Two removable deck plates of a heavy transfer cart meet edge to edge, with a 3 mm seam between them. Over one stretch there is nothing beneath that seam. Please design the support that goes there.

Take the seam's middle as datum. The support runs along the seam between two steel faces 210 mm apart: a girder's flange on one side and a side channel's web on the other. At half of the places that web has a vent hole of 50 diameter, its centre 40 to one side of the seam's middle and 43 below the plates' undersides. Both plates must rest on it, with at least 15 mm of bearing each, and their undersides are level with the top of the girder. A load's foot, 200 mm square and carrying 5 t, may stand right over the seam. Keep within 60 mm below the plates. The yearly need is 80.

A foot 200 wide almost fills the 210 gap, so I treat its 49 kN as spread over the span: 49 × 0.21/8 = 1.3 kNm.

A solid flat bar is enough, sawn to 210 from S355 and welded at both ends. Its width comes from the bearing: 40 less the 3 seam leaves 18.5 under each plate. At 30 high its section modulus is 6000 mm³, which gives about 215 MPa even if the end welds are counted as hinges. An angle or a small tube would save little steel on so short a piece, and its thin wall would have to take the plates' edges directly. There are no holes, because the plates only lie on it. Where the channel has its vent hole, the bar's lower corner laps the hole's edge by about 1 mm, so the weld at that end must stop 10 short of this corner, both on the side and underneath.

CAD program (build123d, mm):

```python
"""Seam bar, drawn about its own middle: X runs along the seam, and the plates' undersides lie at z = 15."""

import math
from build123d import *

WIDTH = 2000
SIDE_Y = WIDTH / 2
CHANNEL_W = 90
WEB_Y = SIDE_Y - CHANNEL_W
GIRDER_Y = 620
GIRDER_W = 160
GIRDER_OUT = GIRDER_Y + GIRDER_W / 2
SEAM_BAR = (WEB_Y - GIRDER_OUT, 40, 30)


def drill(*sets):
    """Cuts sets of holes into the piece that is being built; a blind thread has three pitches of core hole under it."""
    for holes in sets:
        r = holes.d / 2
        wall = [(holes.sink / 2, 0), (r, holes.sink / 2 - r)] if holes.sink else [(r, 0)]
        wall.append((r, holes.depth))
        tip = holes.depth
        if holes.blind:
            core, deep = r - holes.pitch / 2, holes.depth + 3 * holes.pitch
            wall += [(core, holes.depth), (core, deep)] * bool(holes.tap)
            tip = deep + core / math.tan(math.radians(59))
        tool = Solid.revolve(Face(Wire.make_polygon([(0, 0, 0), *[(a, 0, b) for a, b in wall], (0, 0, tip)])), 360, Axis.Z)
        with Locations(*[Location(Plane(point, z_dir=holes.along)) for point in holes.points]):
            add(tool, mode=Mode.SUBTRACT)


def flat_bar(length, width, height, slant=0, holes=()):
    """Sawn from flat stock, along X; slant leans both ends."""
    lean = height / 2 * math.tan(math.radians(slant))
    with BuildPart() as bar:
        with BuildSketch(Plane.XZ):
            Polygon((-length / 2 - lean, -height / 2), (length / 2 - lean, -height / 2), (length / 2 + lean, height / 2), (lean - length / 2, height / 2), align=None)
        extrude(amount=width / 2, both=True)
        drill(*holes)
    return bar.part


result = flat_bar(*SEAM_BAR)
```
